- Guide on which a furnace door's sealing plug slides and tilts. Each door has four, so 1600 a year.
- Datum: inner face of the door skin.
- Stud: M6, standing on the skin, with a 7.5 mm shoulder 1 mm high.
- Bracket of the plug: stainless sheet, 1.5 mm thick, with an 8.8 mm hole. At rest its near face is to stand 28.5 mm from the skin, held back by a 12 mm washer and an M6 lock nut.
- Coil spring round the guide: 9.6 mm inside, 36 mm free length, about 2 N/mm. It pushes the bracket against the washer.
- Motion: the bracket moves 3 mm towards the skin each time the door shuts, and tilts slightly.
- The nut must be fully tightened without clamping the bracket.
- The plug's tray beside it reaches 140 °C.

The nut has to be tight while the bracket stays loose, so the sleeve takes the clamping force. It stands on the stud's shoulder and ends level with the far face of the resting bracket: 28.5 + 1.5 - 1 = 29 mm. The washer then lands on the sleeve, and all four brackets rest at the same distance without adjustment.

That length also sets the springs. At rest each is squeezed by 36 - 28.5 = 7.5 mm, about 15 N, so the plug does not rattle when the door is open.

An outside diameter of 8 mm leaves 0.4 mm round it in the bracket's hole, which lets the plug tilt, and 0.8 mm inside the spring. With a 0.9 mm wall the bore is 6.2 mm and slips over the M6 thread.

It is sawn from brass tube and nickel plated. The bracket's edge slides on a smooth surface instead of catching on the thread.

The part in CadQuery (millimetres):

```python
"""Plug sleeve, upright on z = 0: its foot, on the stud's shoulder, 1 mm from the inner face of the door skin."""

import cadquery as cq

T = 1.5
PROUD = 55
SKIN_Y = -PROUD + T
TRAY_Y = -25
SPRING_L = TRAY_Y - SKIN_Y
GUIDE_D, GUIDE_WALL, GUIDE_L = 8, 0.9, SPRING_L + T - 1  # the plug slides on sleeves, clamped on its studs

result = (
    cq.Workplane("XY")
    .circle(GUIDE_D / 2)
    .circle(GUIDE_D / 2 - GUIDE_WALL)
    .extrude(GUIDE_L)
)
```
